Two tension springs close a 12 kV vacuum breaker, and this part ties one end of a spring to the pin that it hangs on; with four ends in each mechanism, we need 6,000 a year. The pin carries a bronze bush, 16 mm outside with a 23 mm flange 1.5 mm thick, and has 6.9 mm between shoulder and washer for flange and part together. The spring is 42 mm across in 6 mm wire, with end turns opened to a pitch of 9 mm: measured from the bush's axis, the wire first crosses the part's middle plane at 15 mm, 18 mm to one side of the spring's axis, then every 4.5 mm on alternate sides, and its pull swings between 231 and 1,207 N over 20,000 indoor operations.

The job is to hold a thick spring wire on a narrow pin, 6,000 times a year. A flat 5 mm plate of S355 does it: laser-cut, reamed for the bush, drilled for the wire and zinc plated. With the bush's flange it leaves 0.4 mm of side play.

- The spring's end screws through three 6.7 mm holes, so no hook has to be bent in 6 mm wire. The wire climbs 9 × 5/(π × 36) = 0.4 mm while it crosses the plate, and the holes allow for that.
- Holes on both sides of the axis keep the pull near the middle.
- The end edge is stepped. On each side it stops 5.6 mm past the last hole's centre, because the next turn's wire begins at 9 − 3 = 6 mm.
- That leaves 2.25 mm beyond a hole. If one hole took everything, it would shear at 1,207/(2 × 2.25 × 5) = 54 MPa.
- The ring round the bush is 6.5 mm wide and carries 1,207/(2 × 6.5 × 5) = 19 MPa.

The model, in FreeCAD:

```python
"""Spring hanger. The spring's opened end turn is wound through its three holes."""

import math
import FreeCAD as App
import Part
from FreeCAD import Vector

ORIGIN = (0, 0)


def polar(centre, radius, angle):
    return Vector(centre[0] + radius * math.cos(math.radians(angle)), centre[1] + radius * math.sin(math.radians(angle)), 0)


def heading(start, end):
    return math.degrees(math.atan2(end[1] - start[1], end[0] - start[0]))


def acos(ratio):
    return math.degrees(math.acos(ratio))


SPRING_D = 42
SPRING_WIRE = 6
END_PITCH = 9
SPRING_EYE = 15
WIRE_HOLE = 6.7
HANGER = 5
HANGER_BORE = 16
HANGER_HEEL = 5.6


def lever_face(*eyes):
    """A face wrapped round eyes (centre, radius), listed anticlockwise."""
    normals = [heading(a, b) - acos((ra - rb) / math.dist(a, b)) for (a, ra), (b, rb) in zip(eyes, eyes[1:] + eyes[:1])]
    edges = []
    for k, eye in enumerate(eyes):
        start, end = normals[k - 1], normals[k]
        edges.append(Part.Arc(polar(*eye, start), polar(*eye, start + (end - start) % 360 / 2), polar(*eye, end)).toShape())
        edges.append(Part.LineSegment(polar(*eye, end), polar(*eyes[(k + 1) % len(eyes)], end)).toShape())
    return Part.Face(Part.Wire(edges))


def pad(face, start, end):
    return face.translated(Vector(0, 0, start)).extrude(Vector(0, 0, end - start))


def discs(d, *places):
    return [Part.makeCylinder(d / 2, HANGER, Vector(px, py, -HANGER / 2)) for px, py in places or [ORIGIN]]


y = (SPRING_D - SPRING_WIRE) / 2
first, second, third = (SPRING_EYE + k * END_PITCH / 2 for k in range(3))

lever = pad(lever_face((ORIGIN, 14.5), ((second - 2, 1 - y), 7.5), ((second + HANGER_HEEL - 2, -y - 4.5), 2), ((second + HANGER_HEEL - 2, y + 4.5), 2), ((first - 1, y - 1), 7.5)), -HANGER / 2, HANGER / 2)

corners = [(second, 4 - y), (second + HANGER_HEEL, 4 - y), (third + HANGER_HEEL, y - 4), (third + HANGER_HEEL, y + 6.5), (second, y + 6.5)]
heel = pad(Part.Face(Part.makePolygon([Vector(px, py, 0) for px, py in corners + corners[:1]])), -HANGER / 2, HANGER / 2)
tip = Vector(third + HANGER_HEEL, y + 6.5, 0)
heel = heel.makeFillet(2, [e for e in heel.Edges if (e.CenterOfMass - tip).Length < 0.01])

hanger = lever.fuse(heel).removeSplitter()
hanger = hanger.cut(discs(HANGER_BORE) + discs(WIRE_HOLE, (first, y), (second, -y), (third, y)))

result = hanger.removeSplitter()
Part.show(result)
```
